- One of a pair of electrodes that tell a pool robot's controller whether it is under water.
- Datum: the outer face of the sealed pod's plastic end cap.
- The cap has a hole, 3.08 mm wide at the outer face, in a boss that ends 9 mm further in.
- The part is sealed in with epoxy from inside, and a wire is crimped on there.
- Outside, the pool's floor is 22 mm away, and liner folds can be 3 mm high.
- Current: under 1 mA at 5 V.
- Water pressure at 2.5 m: 0.025 MPa. No leak is allowed.
- Chlorinated water on one side, dry air on the other.
- 100,000 a year.

With under 1 mA to carry, corrosion decides the metal, not resistance. 316 stainless, passivated, can stay bare in the pool, but not under a steady voltage: 1 mA of direct current would dissolve about 1 mg of the positive pin an hour, and its head weighs only 0.28 g. So the controller must test in short pulses, and swap the poles each time.

A plain headed pin does the job, and at 100,000 a year heading from wire wastes almost nothing.

- The shank is 3 mm thick, a close fit in the hole that centres it for potting.
- It is 13 mm long, so 4 mm stands clear of the boss for the crimped wire.
- The head is 5.5 mm across and lies on the wet side. Water then presses it onto its seat: 0.025 MPa on 24 mm² is 0.6 N. With the head inside, the same pressure would push the pin in and load the epoxy.
- It is 1.5 mm high with a rounded edge, and stays more than 20 mm above the floor.

The model, in build123d:

```python
"""Water contact."""

import math
from functools import cache
from build123d import *

ADD = Mode.ADD
CONTACT_PIN = (3, 13, 5.5, 1.5, 0)


def outline(points):
    """A face through corners (u, v) or (u, v, radius)."""
    stops = []
    for k, corner in enumerate(points):
        p, radius = Vector(*corner[:2]), corner[2] if len(corner) > 2 else 0
        if radius <= 0:
            stops.append((p, None, p))
            continue
        a, b = ((Vector(*q[:2]) - p).normalized() for q in (points[k - 1], points[(k + 1) % len(points)]))
        half = math.radians(a.get_angle(b)) / 2
        reach = radius / math.tan(half)
        stops.append((p + a * reach, p + (a + b).normalized() * (radius / math.sin(half) - radius), p + b * reach))
    edges = []
    for (start, middle, end), following in zip(stops, stops[1:] + stops[:1]):
        edges += [Edge.make_three_point_arc(start, middle, end)] if middle else []
        edges.append(Edge.make_line(end, following[0]))
    return Face(Wire(edges))


class Turned(BasePartObject):
    """A profile of (r, z) revolved about z; a part turn lies evenly about +x."""

    def __init__(self, profile, arc=360, mode=ADD):
        solid = Solid.revolve(Plane.XZ * outline(profile), arc, Axis.Z)
        super().__init__(solid.rotate(Axis.Z, -arc / 2 if arc < 360 else 7), mode=mode)


def headed_pin(shank, length, head, height, nose):
    """The head's seat, at z = 0, lies on the cap's outer face. Drawn upside down: +z points out into the water, toward the pool's floor.
    With a nose, the head would be a collar; this pin has none."""
    r, end = shank / 2, height + nose
    with BuildPart() as pin:
        Turned([(0, -length), (r - 0.3, -length), (r, 0.3 - length), (r, 0), (head / 2, 0), (head / 2, height, 0.5), *([(r, height), (r, end - 0.3), (r - 0.3, end)] if nose else []), (0, end)])
    return pin.part


@cache
def make_water_contact():
    return headed_pin(*CONTACT_PIN)


result = make_water_contact()
```
